Two M23 receptacles, power and signal, need an enclosure on top of a servo motor, facing opposite ways along its axis. From the centre of the 40 x 40 mm seat below, the enclosure meets a wire window of 25 x 31 mm, the 25 mm along the motor's axis, with 5.5 mm corners, a gasket around that window, and four M3 screws on a 33 mm square with 5.5 mm heads. Each receptacle has a 25 mm square flange, 2.5 mm thick, with four M2.5 x 8 screws on a 19.8 mm square, a 19.9 mm barrel, crimps that reach 8 mm behind the flange, and an O-ring of 20 x 1 mm. Inside, four power leads of 1.8 mm each need a spare turn about 15 mm across for crimping. The enclosure is part of the earth path, must hold IP54 and may rise 35 mm; 400 a year.

The signal receptacle's shell is earthed through this box, so it is metal: 6061-T6, milled from solid, which suits 400 a year.

The end walls are 9 mm thick. That takes the M2.5 holes, 7.3 mm deep, without breaking through, and houses the 8 mm crimps. The sides are 4 mm and the roof 2.5 mm, which leaves a room of 22 x 28 mm for the leads' spare turns. At 26 mm high, the box just covers the 25 mm flanges.

The four corners are cut down to a 2.5 mm foot for the screws. The notch radius of 3 mm is centred on each screw, so a head clears it by 0.25 mm.

A rim 2 mm deep drops into the window and centres the box. Round each 20 mm bore, a recess 0.8 mm deep squeezes the 1 mm O-ring by a fifth while the flange seats on metal.

The model, in CadQuery:

```python
"""Connector box."""

import cadquery as cq

BLOCK_L = 40
BLOCK_R = 3
BOX_W, BOX_H, BOX_FLANGE_T, BOX_EDGE, NOTCH_AT, NOTCH_R = 36, 26, 2.5, 0.5, 13.5, 3
BLOCK_SCREW_PITCH = 33
M3_CLEAR = 3.4
WIRE_WINDOW, WIRE_ROOM = (25, 31, 5.5), (22, 28, 4.5)  # length, width, corner radius
RIM_H, RIM_PLAY, ROOF_T = 2, 0.2, 2.5
FLANGE_GLAND_D = 22.6
SEAL_DEPTH = 0.8
RECEPTACLE_H, RECEPTACLE_BORE = BOX_H / 2, 20
FLANGE_PITCH = 19.8
FLANGE_TAP = (2.5, 2.05, 6.3, 7.3)


def rounded_block(length, width, radius, z, height):
    return (
        cq.Workplane("XY", origin=(0, 0, z))
        .rect(length, width)
        .extrude(height)
        .edges("|Z")
        .fillet(radius)
    )


BOX_ENDS = [cq.Plane((way * BLOCK_L / 2, 0, RECEPTACLE_H), (0, way, 0), (way, 0, 0)) for way in (1, -1)]

RIM = (WIRE_WINDOW[0] - RIM_PLAY, WIRE_WINDOW[1] - RIM_PLAY, WIRE_WINDOW[2] - RIM_PLAY / 2)

flange = (
    rounded_block(BLOCK_L, BLOCK_L, BLOCK_R, 0, BOX_FLANGE_T)
    .faces(">Z")
    .workplane(origin=(0, 0, BOX_FLANGE_T))
    .rarray(BLOCK_SCREW_PITCH, BLOCK_SCREW_PITCH, 2, 2)
    .hole(M3_CLEAR)
)

# the corners are relieved for the screws' heads
upper = cq.Workplane("XY", origin=(0, 0, BOX_FLANGE_T))
cross = (
    upper.rect(BLOCK_L, 2 * NOTCH_AT)
    .extrude(BOX_H - BOX_FLANGE_T)
    .union(upper.rect(2 * NOTCH_AT, BOX_W).extrude(BOX_H - BOX_FLANGE_T))
    .edges("|Z")
    .edges(cq.selectors.BoxSelector((-NOTCH_AT - 0.1, -NOTCH_AT - 0.1, 0), (NOTCH_AT + 0.1, NOTCH_AT + 0.1, BOX_H)))
    .fillet(NOTCH_R)
    .faces(">Z")
    .edges()
    .chamfer(BOX_EDGE)
)

# a rim centres it in the wire window
box = (
    flange.union(cross)
    .union(rounded_block(*RIM, -RIM_H, RIM_H))
    .cut(rounded_block(*WIRE_ROOM, -RIM_H, RIM_H + BOX_H - ROOF_T))
)

thread, core, thread_depth, depth = FLANGE_TAP
for end in BOX_ENDS:
    box = (
        box.copyWorkplane(cq.Workplane(end))
        .pushPoints([(0, 0)])
        .cboreHole(RECEPTACLE_BORE, FLANGE_GLAND_D, SEAL_DEPTH, BLOCK_L / 2)
    )
    # blind tapped holes
    box = (
        box.copyWorkplane(cq.Workplane(end))
        .rarray(FLANGE_PITCH, FLANGE_PITCH, 2, 2)
        .cboreHole(core, thread, thread_depth, depth)
    )

result = box
```
